A piezo actuator, 10 mm across and 64 long, stands on a fixed bridge in our gas valve. Design the part around it that it lifts by 0.04 mm to open the valve. From 5 to 50 °C, expansion must not use up that lift.

Heights from its foot:

- 0: presser, pressed in by a stub 6.03 mm across, 2.6 long.
- 5 to 8.3: closing springs, 8 mm discs, 180 N, 4.2 mm long when free.
- 8.3 to 12.8: bridge, 5 mm wide. Its halves enter from opposite sides, over the free springs. The wall round it has a 14.5 mm bore.
- 17: seat for 10 mm preload springs, 110 N.
- 14 to 42: guide bore, 14 mm, with rubber rings.
- 80.2: lock nut, 4 mm, then cap nut, hollow to 92.2, both M13 × 0.5. The cap nut is set with the valve running.

Springs and actuator go in from above. Pull: 290 N against both sets of springs, or 1,600 N if jammed. Dry side; 1,500 a year.

Expansion decides the material. Over 64 mm and 45 K, stainless steel would grow about 46 µm, more than the whole lift; Invar grows about 4. The part is a tube 89.5 mm long, turned from Invar, with windows and flats milled.

Its bore steps down from 10.2 mm for the actuator to 8.2 mm for the closing springs, so both go in from the top. A 9 mm drill point leaves a lead-in at the step. Two windows, 5.6 × 10 mm, admit the bridge while the springs are still free.

The outside is 13.9 mm in the guide bore. At the foot it drops to 12.5, which leaves 1 mm to the wall round the bridge.

The thread ends in a 12.2 mm neck, the weakest section at 35 mm². It carries 290 N at 8 MPa, and 1,600 N at 46. Two flats, 12 mm across, lie between guide and lock nut, so a spanner can hold the tube while the cap nut is turned.

CAD program (FreeCAD, mm):

```python
"""Actuator tube."""

import FreeCAD as App
import Part
from FreeCAD import Vector

SOCKET_D = 6
SOCKET_DEEP = 3.2
TUBE_D, TUBE_L, TUBE_BORE, WELL_D, WELL_Z, STEP_Z, HEEL_D, HEEL_L = 13.9, 89.5, 10.2, 8.2, 5, 17, 12.5, 14.5
TUBE_THREAD = 13
TUBE_THREAD_L = 12
NECK_D = 12.2
NECK_W = 1.1
TUBE_AF, TUBE_FLATS, WELL_MOUTH = 12, (64, 72), 9  # a spanner holds the tube while the cap nut is set
CLOSING_L = 3.3
CLOSING_FREE = 4.2
BRIDGE_T = 4.5
WINDOW_W, WINDOW_L, WINDOW_Z = 5.6, 10, WELL_Z + (CLOSING_L + CLOSING_FREE + BRIDGE_T) / 2  # the bridge goes in over the free springs


def rod(d, z0, z1):
    return Part.makeCylinder(d / 2, z1 - z0, Vector(0, 0, z0))


def drilled(d, depth):
    """A blind hole down from z = 0, with its 118 degree point."""
    point = Part.makeCone(0, d / 2, 0.3 * d, Vector(0, 0, -depth - 0.3 * d))
    return rod(d, -depth, 0).fuse(point)


def rims(piece, d, *heights):
    circles = [e for e in piece.Edges if isinstance(e.Curve, Part.Circle)]
    return [e for e in circles for z in heights if abs(e.Curve.Radius - d / 2) + abs(e.Curve.Center.z - z) < 1e-4]


neck = TUBE_L - TUBE_THREAD_L
tube = rod(HEEL_D, 0, HEEL_L).multiFuse([
    rod(TUBE_D, HEEL_L, neck - NECK_W),
    rod(NECK_D, 0, neck),
    rod(TUBE_THREAD, neck, TUBE_L),
]).removeSplitter()
tube = tube.makeChamfer(
    (TUBE_D - TUBE_THREAD) / 2,
    rims(tube, TUBE_D, neck - NECK_W) + rims(tube, TUBE_THREAD, TUBE_L),
)
tube = tube.cut(rod(TUBE_BORE, STEP_Z, TUBE_L))
tube = tube.cut(rod(WELL_D, WELL_Z, STEP_Z))
# a lead-in for the closing springs
tube = tube.cut(drilled(WELL_MOUTH, TUBE_L - STEP_Z).translated(Vector(0, 0, TUBE_L)))
tube = tube.cut(rod(SOCKET_D, 0, SOCKET_DEEP))
for s in (-1, 1):
    corner = Vector(s * TUBE_AF - TUBE_AF / 2, -TUBE_D / 2, TUBE_FLATS[0])
    tube = tube.cut(Part.makeBox(TUBE_AF, TUBE_D, TUBE_FLATS[1] - TUBE_FLATS[0], corner))

r = WINDOW_W / 2
low = WINDOW_Z - WINDOW_L / 2
high = WINDOW_Z + WINDOW_L / 2
a = Vector(-r, -TUBE_D, low + r)
b = Vector(-r, -TUBE_D, high - r)
c = Vector(r, -TUBE_D, high - r)
d = Vector(r, -TUBE_D, low + r)
slot = Part.Wire([
    Part.LineSegment(a, b).toShape(),
    Part.Arc(b, Vector(0, -TUBE_D, high), c).toShape(),
    Part.LineSegment(c, d).toShape(),
    Part.Arc(d, Vector(0, -TUBE_D, low), a).toShape(),
])
tube = tube.cut(Part.Face(slot).extrude(Vector(0, 2 * TUBE_D, 0)))

result = tube.removeSplitter()
Part.show(result)
```
